Two upright arms carry the robot's head on its nod axis, one each side of the neck. I want a single design for both.

Measure from the nod axis. On the driven side an 8 mm shaft with a 3 x 3 key (DIN 6885, key upward) comes from a servo whose clutch slips at 5 N m. About 7 mm of the key's length is usable, its round end left out. On the other side is a plain 8 mm pin that must be gripped.

The head's plate lies 93 mm above the axis and has holes for M4 at 8 mm fore and aft, on the middle of each arm. On the driven side a 6 mm hardened stop pin, 24 mm above the axis, runs in a curved slot of the neck's cheek.

The cheeks' outer faces are 30 mm from the middle of the neck. Keep within 50 mm. The head weighs about 1.6 kg and nods 15 degrees each way. 300 a year.

One design for both sides means that the keyed bore must also hold a plain pin. A keyway does no harm there, and an M5 set screw from the front edge locks the link on either one.

The part is a flat bar, so it is cut by laser from 9.53 mm aluminium plate. The bore is then reamed to 8.02 mm and the keyway broached. The key gives the thickness its purpose. At 5 N m it presses with about 1,250 N on 1.2 x 7 mm, or 150 MPa, and 5052-H32 yields at about 190.

The bar is 28 mm wide and reaches from 12 mm below the axis to 93 mm above it. Its upper end is the seat for the head's plate, with two M4 threads 10 mm deep. The plate's thickness leaves 2.8 mm of metal beside each thread. A 5.97 mm hole at 24 mm takes the stop pin as a press fit; on the far side it stays empty.

The part in FreeCAD (millimetres):

```python
"""Nod link. Keyed on the servo's shaft, or clamped on the pivot pin; the head plate lies on its end. Drawn flat: the nod axis is z, x points forward and y up."""

import math
import FreeCAD as App
import Part
from FreeCAD import Vector

SIDES = (-1, 1)  # rear, front
PITCH = {3: 0.5, 4: 0.7, 5: 0.8, 6: 1}
PRESS = 0.03
BAR = 9.53
LINK_W = 28
LINK_TOP = 56
LINK_SCREW = 8
NOD_PIN = (6, 16)
NOD_PIN_R = 24
HEAD_RISE = 37
SERVO_SHAFT = 8
KEY_W = 3
KEYWAY_TOP = 5.4
SHAFT_BORE = SERVO_SHAFT + 0.02


def tapped(size, depth):
    """A blind thread from z = 0 downward, with its core hole and the drill's point."""
    core, end = size - PITCH[size], depth + 3 * PITCH[size]
    down = Vector(0, 0, -1)
    thread = Part.makeCylinder(size / 2, depth + 1, Vector(0, 0, 1), down)
    hole = Part.makeCylinder(core / 2, end, Vector(0, 0, 0), down)
    point = Part.makeCone(core / 2, 0, core / 2 * math.tan(math.radians(31)), Vector(0, 0, -end), down)
    return thread.multiFuse([hole, point]).removeSplitter()


def keyed(reach):
    """The cutter for a servo shaft's bore, with its keyway toward +y."""
    bore = Part.makeCylinder(SHAFT_BORE / 2, 2 * reach, Vector(0, 0, -reach))
    keyway = Part.makeBox(KEY_W, KEYWAY_TOP, 2 * reach, Vector(-KEY_W / 2, 0, -reach))
    return bore.fuse(keyway).removeSplitter()


LINK_L, LINK_THREAD = HEAD_RISE + LINK_TOP, 10

link = Part.makeBox(LINK_W, LINK_L + 12, BAR, Vector(-LINK_W / 2, -12, -BAR / 2))
# the two upright edges at the lower end
corners = [e for e in link.Edges if abs(e.CenterOfMass.z) < 0.01 and e.CenterOfMass.y < -11.9]
link = link.makeFillet(6, corners)

link = link.cut(keyed(BAR))
link = link.cut(Part.makeCylinder((NOD_PIN[0] - PRESS) / 2, 2 * BAR, Vector(0, NOD_PIN_R, -BAR)))
link = link.cut(Part.makeCylinder(5 / 2, 20, Vector(0, 0, 0), Vector(1, 0, 0)))

for s in SIDES:
    place = App.Placement(Vector(s * LINK_SCREW, LINK_L, 0), App.Rotation(Vector(1, 0, 0), -90))
    link = link.cut(tapped(4, LINK_THREAD).transformed(place.toMatrix()))

result = link.removeSplitter()
Part.show(result)
```
